- The upper link of a rover's arm, between the shoulder's housing and the elbow's block.
- Datum: the shoulder's axis, x along the arm.
- Starts against the housing's shoulder at x = 31; a spigot 22 mm long goes inside. Ends against a lip in the elbow block at x = 280; the block fits over it from x = 246.
- Both fittings are made to suit the section chosen, up to 32 mm outside, and are bonded with epoxy.
- Each joint also needs a 3 mm cross pin, at x = 42 and x = 254, to set length and angle: the elbow's axis must lie parallel to the shoulder's.
- Bending: up to 11 N m, from weight in the vertical plane or from swinging sideways.
- The hand is 446 mm beyond the elbow and may sag by 2 mm on this tube's account.
- Its weight loads the shoulder's drive. Two a year.

Sag decides the section. A drawn 6061 tube of 30 × 1 has 9,590 mm⁴. If the full 11 N m acted along all 193 mm between the fittings, it would bend the tube by 11,000 × 193 / (69,000 × 9,590) = 0.0032 rad. The hand, 560 mm beyond the middle of that length, would drop 1.8 mm. A 25 × 1 tube has 5,440 mm⁴ and would give 3.2.

Stress is small: 11,000 / 555 = 20 MPa across a pin hole when the arm swings sideways. The tube weighs 61 g, so a thinner wall would save little. Carbon would be lighter still, but for two tubes a year stock aluminium does it.

It is only sawn to 249 mm and reamed. Both pin holes go through in one jig, because any twist between them would skew the elbow's axis. They lie 11 mm from one end and 26 from the other, parallel to the joint's axis. So when the arm carries weight they sit on the neutral line, where they cost no strength.

The part in build123d (millimetres):

```python
"""Upper arm tube. z runs along the arm from the tube's shoulder end, which is the brief's x = 31; y is parallel to the joints' axes."""

from collections import namedtuple
from math import acos, sin, tan
from build123d import *

DOWEL = 3
ARM_TUBE_D = 30
TUBE_WALL = 1
SPIGOT_L = 22
UPPER_ARM = 264
BARREL_NOSE = 31
BLOCK_TO = 18
BLOCK_PIN, BLOCK_LIP = -10, 2  # the elbow block's cross pin, and the shoulder on which its tube stops
X, Y, Z = Vector(1, 0, 0), Vector(0, 1, 0), Vector(0, 0, 1)


def at(x=0, y=0, z=0, way=Z, side=None):
    """A place whose z points along way."""
    return Location(Plane((x, y, z), x_dir=side or (Y if abs(way.X) > 0.99 else X - way * way.X), z_dir=way))


def chain(corners):
    """Lines and arcs (start, middle or None, end) round corners: (a, b), (a, b, radius) or (a, b, -chamfer)."""
    turns = []
    for before, corner, after in zip(corners[-1:] + corners[:-1], corners, corners[1:] + corners[:1]):
        p, size = Vector(*corner[:2]), corner[2] if len(corner) > 2 else 0
        u, v = (Vector(*before[:2]) - p).normalized(), (Vector(*after[:2]) - p).normalized()
        half = acos(u.dot(v)) / 2
        back = size / tan(half) if size > 0 else -size
        turns.append((p + u * back, p + (u + v).normalized() * (size / sin(half) - size) if size > 0 else None, p + v * back))
    joined = [s for a, b in zip(turns, turns[1:] + turns[:1]) for s in (a, (a[2], None, b[0]))]
    return [s for s in joined if (s[2] - s[0]).length > 1e-6]


def bounded(segments):
    edges = [Edge.make_line(a, b) if middle is None else Edge.make_three_point_arc(a, middle, b) for a, middle, b in segments]
    face = Face(Wire(edges))
    return face if face.normal_at().Z > 0 else -face


def outline(*corners):
    return bounded(chain(list(corners)))


def halved(section):
    """A turned section is listed as (diameter, z, radius or -chamfer)."""
    return [(d / 2, *rest) for d, *rest in section]


Bore = namedtuple("Bore", "kind place d depth through mouth")
hole_table = []


def sink(kind, places, d, depth, through, mouth, section):
    hole_table.extend(Bore(kind, place, d, depth, through, mouth) for place in places)
    tool = Solid.revolve(Plane.XZ * outline(*halved([(0, 0), *section, (0, section[-1][1])][: len(section) + 1 + (section[-1][0] > 0)])), 360, Axis.Z)
    add([place * tool for place in places], mode=Mode.SUBTRACT)


def reamed(places, d, depth, through=True):
    end = [] if through else [(d - 0.2, -depth), (d - 0.2, -depth - 0.6), (0, -depth - 0.6 - 0.3 * (d - 0.2))]
    sink("ream", places, d, depth, through, d + 0.6, [(d + 0.6, 0), (d, -0.3), (d, -depth), *end])


def cross_pinned(d, across, heights):
    """Holes along y through a tube or spigot: the pin clocks the bonded joint and sets its length"""
    reamed([at(0, across / 2 + 0.1, z, Y) for z in heights], d, across + 0.5)


UPPER_TUBE_L = UPPER_ARM + BLOCK_TO - BLOCK_LIP - BARREL_NOSE
d = ARM_TUBE_D
length = UPPER_TUBE_L
pin = DOWEL
first = SPIGOT_L / 2
last = BLOCK_TO - BLOCK_LIP - BLOCK_PIN

with BuildPart() as p:
    with BuildSketch():
        Circle(d / 2)
        Circle(d / 2 - TUBE_WALL, mode=Mode.SUBTRACT)
    extrude(amount=length)
    cross_pinned(pin, d, (first, length - last))

result = p.part
```
